A top-heavy rolling toy of up to 400 g needs a bottom that closes its two body shells at z = 7 (mm; x right, y forward, z from the floor), where their bosses for 2.6 mm screws end at z = 9.2, at x = ±45, y = −9 and 35. The shells meet at y = 8, and their lower edges rise from there at 0.6° both ways. The bottom carries a gearbox at z = 23.5 on 2.2 mm screws at (−19, 22.5), (33, 13) and (±24, −12), with sockets at the first two that fit 1 mm down over posts 4.5 across, clears a turret 31.3 across that turns about (0, 16), holds two trailing wheels, 18 across and 4.6 wide, on 2 mm pins at x = ±20.5, y = −24.5, z = 9, and takes a circuit board at z = 10.7 with holes at (−43, 21.8) and (−43, −2.6), whose switch lever comes down at (−41.5, 9.6) and travels 2 along y. A screwdriver must pass at (±3, −38), the toy may rock but not fall, and a child leans on it with 100 N; we need 200,000 a year.

Nearly everything stands on this piece, so it is one ABS moulding: a plate with posts and ribs on top, 2.2 mm thick at the shells' seam and 2.6 mm at the front of the feet.

The four gearbox posts are 4.5 mm across at the top. They are cored from below, so that their feet are not thick lumps that sink. Ribs 10 mm high tie them to the round wall of the turret's well. The well's bore is 33.3 mm, which leaves about 1 mm all round the turret.

Each trailing wheel runs between two cheeks 2.2 mm thick, with about 0.3 mm on each side. Its window in the plate is closer, and leaves 0.2 mm. The cheeks carry both ends of its pin. Slides in the mould form the pin holes, at 1.98 mm for a tight fit.

Against falling, a hollow dome stands under each foot, 54 mm from the middle, with its tip 1 mm above the floor. It touches only when the toy rocks. One slot of 13.4 × 6.6 mm lets the driver through at both places.

The part in build123d (millimetres):

```python
"""Base."""

from functools import cache
from math import cos, hypot, radians, sin, sqrt, tan
from build123d import *

REAR, FRONT = -1, 1
LEFT, RIGHT = -1, 1  # as seen from behind
SIDES = (LEFT, RIGHT)
UP = (Align.CENTER, Align.CENTER, Align.MIN)
DRAFT = 1
RIB_DRAFT, TAPER = 0.6, -0.55  # ribs widen to their roots and holes narrow to their floors
COVE_R = 0.75
ROOT_R = 0.5
GAP = 0.15  # round covers and inlays
BIG_CLEAR = 2.9
BIG_WELL = 5.2
SMALL_PILOT = 1.75
SMALL_BOSS = 4.5
WELL_FLOOR = 1.6
WELL_WALL = 1.3
PILOT_DEPTH = 7.5
TORSO = [(5, 29, -42, 35), (12, 36.5, -51.5, 37.5), (19, 40, -55.5, 38.4), (26, 40, -56.5, 38.5), (33, 38.5, -54, 38), (41, 36, -48, 36.5), (49, 32.5, -41, 34.5),
         (57, 28.5, -34, 32), (64, 25.5, -28.5, 29.5), (69.5, 24, -24.2, 27.5), (75, 23, -21.2, 25), (80, 22.3, -19.5, 23), (85, 22, -17.5, 22)]
FULLNESS = {REAR: 3.1, FRONT: 2.3}  # 2 would be an ellipse
BODY_SEAM_Y = 8
BODY_BOTTOM = 7
NECK_TOP = 82
HIP_X, HIP_Z, HIP_W, HIP_H, HIP_L = 36, 14, 19, 15, {REAR: 21, FRONT: 24}  # blends foot and trunk
FOOT_X = 46
FOOT_W = 21
FOOT_L = {REAR: 28, FRONT: 38}
FOOT_RIM = 0.6
MODULE = 0.5
PINION_Z = 10
WHEEL_Z = 50
DRIVER_Z = 24
CRANK_Z = 60
CENTRES = MODULE * (PINION_Z + WHEEL_Z) / 2  # of both first stages
CRANK_Y, MOTOR_Y = -5, 10
SPINDLE_Y = CRANK_Y + MODULE * (DRIVER_Z + CRANK_Z) / 2
COMPOUND_AT = (sqrt(CENTRES ** 2 - ((SPINDLE_Y - MOTOR_Y) / 2) ** 2), (SPINDLE_Y + MOTOR_Y) / 2)
TRAY_Z0 = 23.5
TRAY_ROOMS = [((0, CRANK_Y), 32.6), ((0, SPINDLE_Y), 26.4), (COMPOUND_AT, 27.4)]  # a round room for each wheel: centre, diameter
TRAY_EARS = [((-19, 22.5), TRAY_ROOMS[1]), ((33, 13), TRAY_ROOMS[2]), *[((s * 24, -12), TRAY_ROOMS[0]) for s in SIDES]]  # each screw, and the room that its ear stands out from
TRAY_SCREWS = [at for at, _ in TRAY_EARS]
IDLER_X, IDLER_Y, IDLER_D, IDLER_W, IDLER_PIN_L, IDLER_HOLE_D, CHEEK_T = 20.5, -24.5, 18, 4.6, 10, 1.98, 2.2
SKID_X, SKID_Y, SKID_D, SKID_Z0 = 54, 22, 13, 1  # a dome under each foot, just clear of the floor, keeps the toy from falling when it rocks
BASE_T, WELL_R, WELL_T, WELL_TOP, BASE_BOSS_Z = 2.2, 16.65, 1.6, 18, 9.2
BASE_Z0 = BODY_BOTTOM - BASE_T
POST_CORE_D, POST_CORE_TOP = 2.3, 14
BASE_SCREW_X, BASE_SCREW_Y = 45, {REAR: -9, FRONT: 35}
BASE_RIB_T, BASE_RIB_H, BASE_TAIL_Y, BASE_TAIL_ANGLE = 1.6, 10, -41.5, 20
WING_ACCESS_Y, WING_ACCESS_L, WING_ACCESS_W = -37.9, 13.4, 6.6  # a screwdriver passes through it at two places
BOARD_AT = (-35, 9.6)
BOARD_Z0 = 10.7
BOARD_HOLES = [(-12.2, -8), (12.2, -8)]
BOARD_RESTS = [(-7.6, 10.3), (7.6, 10.3)]
SWITCH_Y = -6.5  # on the board
SWITCH_LEVER_X = 2
SWITCH_LEVER_Y = 1.5
SWITCH_TRAVEL = 2


def peg(d, start, end, draft=RIB_DRAFT):
    """A round post or hole that is d across at start and widens by the draft toward end."""
    way = Vector(end) - Vector(start)
    plane = Plane(start, z_dir=way)
    if not draft:
        return Solid.make_cylinder(d / 2, way.length, plane)
    return Solid.make_cone(d / 2, d / 2 + way.length * tan(radians(draft)), way.length, plane)


def peg_z(d, at, z0, z1, draft=RIB_DRAFT):
    return peg(d, (*at, z0), (*at, z1), draft)


def room(x=(-200, 200), y=(-200, 200), z=(-200, 200)):
    """All that lies between the given limits."""
    low, high = zip(sorted(x), sorted(y), sorted(z))
    return Solid.make_box(*(b - a for a, b in zip(low, high)), Plane(low))


def rib(width, height, start, end, x_dir=(1, 0, 0), draft=RIB_DRAFT, corner=0):
    """A rectangular rib or pocket that has its size at start and widens by the draft toward end."""
    way = Vector(end) - Vector(start)
    grow = way.length * tan(radians(draft))
    with BuildPart() as part:
        for at, more in ((start, 0), (end, grow)):
            with BuildSketch(Plane(at, x_dir=x_dir, z_dir=way)):
                if corner:
                    RectangleRounded(width + 2 * more, height + 2 * more, corner + more)
                else:
                    Rectangle(width + 2 * more, height + 2 * more)
        loft(ruled=True)
    return part.solid()


def web(start, end, thickness, foot, top, aside=0.0):
    """An upright rib between two places in plan, or so far to the left of that line."""
    run = Vector(end) - Vector(start)
    middle = Vector(start) + run / 2 + Vector(-run.Y, run.X).normalized() * aside
    return rib(run.length, thickness, middle + (0, 0, top), middle + (0, 0, foot), x_dir=run)


def inside_corners(part, within=None):
    """The edges at which two faces meet in a sharp hollow corner; with a shape, only those whose middle lies in it."""
    seen, corners = {}, []
    for face in part.faces():
        for edge in face.edges():
            first = seen.setdefault(edge, face)
            if first != face and edge.length > 0.01 and (within is None or within.is_inside(edge @ 0.5)):
                a, b = first.normal_at(edge @ 0.5), face.normal_at(edge @ 0.5)
                if a.get_angle(b) > 30 and a.cross(b).dot(edge % 0.5) > 0:
                    corners.append(edge)
    return corners


def egg(centre, width, length, height, inset=0.0):
    """An ellipsoid with these half axes along x, y and z."""
    ball = Solid.make_sphere(1, Plane((0, 0, 0), x_dir=(0, 0, -1), z_dir=(0, 1, 0)))
    stretch = Matrix([[width - inset, 0, 0, centre[0]], [0, length - inset, 0, centre[1]], [0, 0, height - inset, centre[2]], [0, 0, 0, 1]])
    return ball.transform_geometry(stretch)


@cache
def torso(side, inset=0.0):
    """The rear or front of the trunk, a little past the seam."""
    def point(row, angle):
        z, width, back, belly = TORSO[row]
        c, s, n = cos(radians(angle)), sin(radians(angle)), FULLNESS[side]
        reach = (abs(c) ** n + abs(s) ** n) ** (-1 / n)
        depth = abs((back if side == REAR else belly) - BODY_SEAM_Y) * reach * s
        return Vector((width - depth * tan(radians(DRAFT))) * reach * c, BODY_SEAM_Y + side * depth, z)

    def shifted(row, angle):
        along = (point(row, angle + 1) - point(row, angle - 1)).normalized()
        outward = Vector(along.Y, -along.X) * side
        rise = point(min(row + 1, len(TORSO) - 1), angle) - point(max(row - 1, 0), angle)
        return point(row, angle) - outward * inset * hypot(1, rise.dot(outward) / rise.Z)

    sections = []
    for row in range(len(TORSO)):
        points = [shifted(row, angle) for angle in range(-10, 191, 10)]
        sections.append(Wire([Edge.make_spline(points, parameters=list(range(len(points)))), Edge.make_line(points[-1], points[0])]))
    return Solid.make_loft(sections)


def hip(hand, side, inset=0.0):
    return egg((hand * HIP_X, BODY_SEAM_Y, HIP_Z), HIP_W, HIP_L[side], HIP_H, inset)


def between(side, low, high, past=0.0):
    """What lies between two heights on one side of the body's seam; both faces are drafted away from it."""
    with BuildPart() as part:
        with BuildSketch(Plane.YZ):
            ends = [(BODY_SEAM_Y + side * run, run * tan(radians(RIB_DRAFT))) for run in (-past, 90)]
            Polygon(*[(y, low + rise) for y, rise in ends], *[(y, high - rise) for y, rise in ends[::-1]], align=None)
        extrude(amount=100, both=True)
    return part.solid()


def sole(side, more, z0, z1):
    """The outline of both feet on one side of the seam."""
    with BuildPart() as part:
        with BuildSketch(Plane.XY.offset(z0)):
            with Locations(*[(hand * FOOT_X, BODY_SEAM_Y) for hand in SIDES]):
                Ellipse(FOOT_W + more, FOOT_L[side] + more)
        extrude(amount=z1 - z0)
        add(room(y=(BODY_SEAM_Y, side * 200)), mode=Mode.INTERSECT)
    return part.part


def floor_plan(limb, z0, z1):
    """The outline of a limb at the bottom of the body."""
    outline = (limb & Face.make_rect(200, 200, Plane.XY.offset(BODY_BOTTOM))).face()
    return Solid.extrude(Pos(0, 0, z0 - BODY_BOTTOM) * outline, (0, 0, z1 - z0))


def base_screws(side):
    return [(hand * BASE_SCREW_X, BASE_SCREW_Y[side]) for hand in SIDES]


def board_place(z=0):
    return Location((*BOARD_AT, z), (0, 0, -90))


def on_board(places):
    return [tuple((board_place() * Pos(at)).position)[:2] for at in places]


def skid(hand, inset=0.0):
    return egg((hand * SKID_X, SKID_Y, BODY_BOTTOM), SKID_D / 2, SKID_D / 2, BODY_BOTTOM - SKID_Z0, inset)


def idler_hole(hand, beyond=0):
    return peg(IDLER_HOLE_D, (hand * (IDLER_X - IDLER_PIN_L / 2 - 0.5), IDLER_Y, IDLER_D / 2), (hand * (IDLER_X + IDLER_PIN_L / 2 + 0.5 + beyond), IDLER_Y, IDLER_D / 2), 0)


def base_tail():
    """The plane along which the underside rises toward the back edge."""
    return Plane((0, BASE_TAIL_Y, BASE_Z0), z_dir=(0, tan(radians(BASE_TAIL_ANGLE)), 1))


screws, well, rear_posts = base_screws(REAR) + base_screws(FRONT), (0, SPINDLE_Y), TRAY_SCREWS[2:]
with BuildPart() as base:
    for side in (REAR, FRONT):
        with BuildPart(mode=Mode.PRIVATE) as plate:  # its top follows the drafted edge of the shell
            add(sole(side, FOOT_RIM - 0.3, BASE_Z0, BODY_BOTTOM + 1))
            for limb in (torso(side, GAP), hip(LEFT, side, GAP), hip(RIGHT, side, GAP)):
                add(floor_plan(limb, BASE_Z0, BODY_BOTTOM + 1))
            add(room(y=(BODY_SEAM_Y, side * 200)) - between(side, BODY_BOTTOM, NECK_TOP), mode=Mode.INTERSECT)
        add(plate.part)
    split(bisect_by=base_tail())
    add(web(*rear_posts, BASE_RIB_T, BODY_BOTTOM, BODY_BOTTOM + BASE_RIB_H, aside=ROOT_R))
    add([web(well, at, BASE_RIB_T, BODY_BOTTOM, BODY_BOTTOM + BASE_RIB_H) for at in TRAY_SCREWS])
    add(peg_z(2 * (WELL_R + WELL_T), well, WELL_TOP, BODY_BOTTOM))
    add([peg_z(SMALL_BOSS, at, TRAY_Z0, BODY_BOTTOM) for at in TRAY_SCREWS])
    add([peg_z(BIG_WELL + 2 * WELL_WALL, at, BASE_BOSS_Z, BODY_BOTTOM) for at in screws])
    fillet([edge for edge in inside_corners(base, room(z=(BASE_BOSS_Z, WELL_TOP))) if abs(edge.length - BASE_RIB_H) < BASE_T], COVE_R)
    fillet(inside_corners(base, room(z=(BODY_BOTTOM, BODY_BOTTOM + 1))), ROOT_R)
    add(peg_z(2 * WELL_R, well, WELL_TOP, BASE_Z0), mode=Mode.SUBTRACT)
    add([peg_z(SMALL_BOSS, at, BOARD_Z0, BODY_BOTTOM) for at in on_board(BOARD_HOLES)])
    for places, top in ((TRAY_SCREWS, TRAY_Z0), (on_board(BOARD_HOLES), BOARD_Z0)):
        add([peg_z(SMALL_PILOT, at, top, max(top - PILOT_DEPTH, BASE_Z0), TAPER) for at in places], mode=Mode.SUBTRACT)
    add([peg_z(POST_CORE_D, at, POST_CORE_TOP, BASE_Z0) for at in TRAY_SCREWS], mode=Mode.SUBTRACT)
    add([peg_z(3, at, BOARD_Z0, BODY_BOTTOM) for at in on_board(BOARD_RESTS)])
    for hand in SIDES:
        add(skid(hand) & room(z=(0, BASE_Z0 + 1)))
        add(skid(hand, BASE_T), mode=Mode.SUBTRACT)
        with Locations((hand * IDLER_X, IDLER_Y, BASE_Z0)):
            Box(IDLER_W + 0.4, IDLER_D + 0.6, 2 * BASE_T, align=UP, mode=Mode.SUBTRACT)
        for way in (-1, 1):  # a cheek on each side of the idler, with a rib on to the one between the posts
            x, top = hand * IDLER_X + way * (IDLER_W / 2 + 0.3 + CHEEK_T / 2), IDLER_D / 2 + 2.6
            add([rib(CHEEK_T, 6, (x, IDLER_Y, top), (x, IDLER_Y, BODY_BOTTOM)), web((x, IDLER_Y), (x, rear_posts[0][1] - 1.5 * (way == hand)), BASE_RIB_T, BODY_BOTTOM, top - 0.1)])
        add(idler_hole(hand), mode=Mode.SUBTRACT)
    with BuildSketch(Plane.XY.offset(BASE_Z0)):
        with Locations((0, WING_ACCESS_Y)):
            SlotOverall(WING_ACCESS_L, WING_ACCESS_W)
    extrude(amount=2 * BASE_T, mode=Mode.SUBTRACT)
    add([peg_z(BIG_WELL, at, BASE_BOSS_Z - WELL_FLOOR, BASE_Z0) for at in screws], mode=Mode.SUBTRACT)
    add([peg_z(BIG_CLEAR, at, BASE_BOSS_Z, BASE_Z0, 0) for at in screws], mode=Mode.SUBTRACT)
    with Locations(board_place(BASE_Z0) * Pos(0, SWITCH_Y)):
        Box(SWITCH_LEVER_X + SWITCH_TRAVEL + 1, SWITCH_LEVER_Y + 1, 2 * BASE_T, align=UP, mode=Mode.SUBTRACT)

result = base.part
```
